An antenna has to stand at the tail of a small drone and survive being knocked. Please design its mount, 1,000 a year.

Datum: craft centreline, y rearward, z up from the ground. Two smooth round posts, 3.2 mm across, stand at (±7, 66.7). Between the part below and the deck above, the posts are free from z = 16.8 to 21.5; behind y = 74 only a loose battery plug lies above, and it may rest on the part.

The antenna is 115 mm long and weighs 4 g, most of it at the far end. Its stem is 3.3 mm across. It lies on the centreline and rises rearward at 35°, through y = 87.4, z = 25.6. A 1.4 mm cable with a U.FL plug at its end leaves the stem's lower end and runs forward between the posts, where the part below has an opening 11 mm wide that reaches back to y = 78.7.

The pilot pushes the antenna in and pulls it out by hand, without tools, but it mustn't work loose in flight. Outdoors, dry.

A rigid mount would pass every knock to the stem, so this one is moulded in TPU and bends. Two sleeves, 4.7 mm high, fill the free length of the posts. Their 3.4 mm bores slide on, and the deck above traps them, so no screws are needed.

A web joins the sleeves to a tube of 6.2 mm outside diameter and 12 mm length, set at 35°. The tube's bore does three jobs. A flared mouth leads the stem in, a 3.3 mm bore guides it over 4.2 mm, and the last 7 mm narrows to 3.1 mm and grips. Gripping over all 12 mm would take about 1.7 times the push.

Below the grip, a passage 3.2 mm wide and 2.2 mm high lets the cable out into a gap in the web between the posts. The step under the grip also stops the stem at the right depth. In the mould, a stepped pin that draws along the tube forms the bore.

A round 2.2 mm passage would be too narrow for the cable's U.FL plug, which is about 3 mm wide and 2 mm thick and has to go through first. Its corners, 3.6 mm apart, would also catch in a round bore. So a slot 3.2 mm wide and 2.2 mm high runs along the whole bore, from the mouth to the gap: the plug passes, and the passage, only 2.2 mm high, stops the stem. A rib on each side of the mould's pin forms the slot. The slot takes about half of the grip's contact, so the grip is 7 mm long instead of the 3.5 mm that would do in a plain round bore, and the push and pull must be tried on the first mouldings.

CAD program (CadQuery, mm):

```python
"""Antenna holder."""

import math
import cadquery as cq

FOOT_T = 3.5
BAY_H = 18                                  # clear height between the plates
Z_DECK = FOOT_T                             # top of the bottom plate, on which the posts stand
Z_ROOF = Z_DECK + BAY_H
TAIL_POST = (7, 66.7)
POST_D = 3.2
SQUEEZE = 0.2                               # by which the grip is narrower than the stem
SLEEVE_D, SLEEVE_H = 6.4, 13.3              # the sleeves' diameter; height of the part below, on the same posts
ANTENNA_AT, ANTENNA_RISE = (87.4, 25.6), 35   # mouth of the holder (y, z)
STEM_D = 3.3
HOLDER_D = 6.2
HOLDER_L = 12
PLUG_WAY = (3.2, 2.2, 0.2)                  # slot for the cable's U.FL plug: width, height (too low for the stem), corner radius
STEM_GRIP_L, LEAD_IN = 7, 0.4               # only the bottom of the bore grips: the antenna should go in and out with 20 to 40 N, to be tried on the first mouldings
HOLDER_EDGE = [(3.9, 66.7, 0), (9.4, 66.7, 0), (8.2, 74.5, 5), (4, 79.4, 4)]
HOLDER_GAP = [(4.6, 66, 0), (4.6, 72, 3), (2.6, 75, 1.5)]

Z_HOLDER = Z_DECK + SLEEVE_H
HOLDER_H = Z_ROOF - Z_HOLDER


def whole(half):
    """Both halves of an outline that is symmetric about x = 0."""
    return half + [(-x, y, r) for x, y, r in reversed(half) if x]


def block(corners):
    """A block from the deck to the roof through corners (x, y, radius), each rounded by its radius."""
    body = (
        cq.Workplane("XY", origin=(0, 0, Z_HOLDER))
        .polyline([(x, y) for x, y, r in corners])
        .close()
        .extrude(HOLDER_H)
    )
    for x, y, r in corners:
        if r:
            corner = cq.selectors.NearestToPointSelector((x, y, Z_HOLDER + HOLDER_H / 2))
            body = body.edges(corner).fillet(r)
    return body


RISE = math.radians(ANTENNA_RISE)
ANTENNA = cq.Plane(origin=(0, *ANTENNA_AT), xDir=(1, 0, 0), normal=(0, math.cos(RISE), math.sin(RISE)))
# lengthwise section of the holder: x is the radius, y runs out of the mouth
SECTION = cq.Plane(origin=(0, *ANTENNA_AT), xDir=(1, 0, 0), normal=(0, -math.sin(RISE), math.cos(RISE)))


def holder_bore():
    """From the mouth inward (radius, z): lead-in, guide, grip, and the step that stops the stem."""
    guide, grip, step = STEM_D / 2, (STEM_D - SQUEEZE) / 2, STEM_GRIP_L - HOLDER_L
    return [(guide + LEAD_IN, 0), (guide, -LEAD_IN), (guide, step + LEAD_IN), (grip, step), (grip, -HOLDER_L), (0, -HOLDER_L)]


bore = (
    cq.Workplane(SECTION)
    .polyline([(0, 0), *holder_bore()])
    .close()
    .revolve(360, (0, 0, 0), (0, 1, 0))
)

# the plug's way, from the mouth to the gap
plug_w, plug_h, plug_r = PLUG_WAY
plug_way = (
    cq.Workplane(ANTENNA)
    .placeSketch(cq.Sketch().rect(plug_w, plug_h).vertices().fillet(plug_r))
    .extrude(-HOLDER_L - 6)
)

below_deck = cq.Workplane("XY", origin=(0, 75, Z_HOLDER - 10)).box(60, 60, 10, centered=(True, True, False))

posts = [(side * TAIL_POST[0], TAIL_POST[1]) for side in (1, -1)]
sleeves = (
    cq.Workplane("XY", origin=(0, 0, Z_HOLDER))
    .pushPoints(posts)
    .circle(SLEEVE_D / 2)
    .extrude(HOLDER_H)
)
post_holes = (
    cq.Workplane("XY", origin=(0, 0, Z_HOLDER))
    .pushPoints(posts)
    .circle(POST_D / 2 + 0.1)
    .extrude(HOLDER_H)
)

holder = (
    block(whole(HOLDER_EDGE[1:]))
    .cut(block(whole(HOLDER_GAP)))
    .union(cq.Workplane(ANTENNA).circle(HOLDER_D / 2).extrude(-HOLDER_L))
    .cut(bore)
    .cut(plug_way)
    .cut(below_deck)
    .union(sleeves)
    .cut(post_holes)
)

result = holder
```
